- Face plate of a sliding freezer drawer. It carries the handle's two hinge clips and a label holder, and passes the pull on to the drawer's thin front wall.
- Drawer wall: flat, 0.5 mm thick, 130.4 mm wide; its top is 43.2 mm above the drawer's underside. This plate lies against it.
- Sideways: when shut, the plate stands between deck guides 135.6 mm apart, and the drawer can shift 0.6 mm either way.
- Hinge clips: each has two tangs, 5 mm across the drawer and 0.8 mm thick, welded from behind and flush there. They are centred 43.5 mm each side of the middle, 26.3 and 32.7 mm above the drawer's underside.
- Load: 100 N outwards, shared by the clips.
- -86 °C to 121 °C steam.
- Quantity: 4,000 a year.

With the drawer's wall only 0.5 mm thick, the clips need something stiffer to hold. A flat plate of 0.8 mm stainless 304 spreads their 50 N each over the wall, and its thickness matches the tangs' length, so they can be welded flush and the plate still lies flat.

Laser cutting gives the outline and four slots in one go. The slots are 6 x 1 mm: the tangs enter with 0.1 mm on each face, and the slot stays wider than the sheet is thick, which suits the laser.

The plate is 133.4 mm wide. With the drawer hard over to one side, it still passes the guide by 0.5 mm. It is 42.7 mm high, starts 0.5 mm above the drawer's underside and ends flush with the wall's top. Its corners are rounded to 1.5 mm.

CAD program (build123d, mm):

```python
"""Front. Face of a drawer, spot welded on its end wall. It lies on its back, y up from the drawer's floor."""

from math import cos, radians, tan
from build123d import *

WIDTH = 138.2
HEIGHT = 187.5
LEVELS = 4
SHEET, PLATE = 0.5, 0.8  # thin enough for a rack under 5 kg
HEM_R = SHEET
HEM = HEM_R + SHEET  # a hem's outside radius
CORNER_R = 1.5
HEM_DROP = 2 * HEM - SHEET  # the rack stands on the two hems of its base
PITCH = (HEIGHT - HEM_DROP - SHEET) / LEVELS
SHELF_W = WIDTH - 2 * PLATE
SIDE_PLAY = 0.6
HEAD_PLAY = 2.2
DRAWER_W = SHELF_W - 2 * (SHEET + SIDE_PLAY)
DRAWER_H = PITCH - 2 * SHEET - HEAD_PLAY
INSIDE_W = DRAWER_W - 2 * SHEET
FRONT_W, FRONT_H = INSIDE_W, DRAWER_H - SHEET  # narrower than the drawer, so that it clears the ends of the shelf's flanges
WIRE = 3
PIVOT_Z, PIVOT_PLAY = 29.5, 0.3
CLIP_X = 43.5
LOOP_ANGLE = 55
LOOP_KNEE = 1
LOOP_R = WIRE / 2 + PIVOT_PLAY  # inside; also how far the pivot stands off the front
LOOP_PEAK = LOOP_R + LOOP_R / cos(radians(LOOP_ANGLE))  # where the flanks' inner faces would meet
LOOP_HALF = (LOOP_PEAK - LOOP_KNEE) / tan(radians(LOOP_ANGLE))  # inside, at the legs
SLOT_L = 6
SLOT_W = 1
SLOTS = [(x, PIVOT_Z - SHEET + side * (LOOP_HALF + PLATE / 2)) for x in (-CLIP_X, CLIP_X) for side in (-1, 1)]
ON_BASE = (Align.CENTER, Align.MIN)

with BuildPart() as front:
    with BuildSketch():
        RectangleRounded(FRONT_W, FRONT_H, CORNER_R, align=ON_BASE)
        with Locations(SLOTS):
            Rectangle(SLOT_L, SLOT_W, mode=Mode.SUBTRACT)
    extrude(amount=PLATE)

result = front.part
```
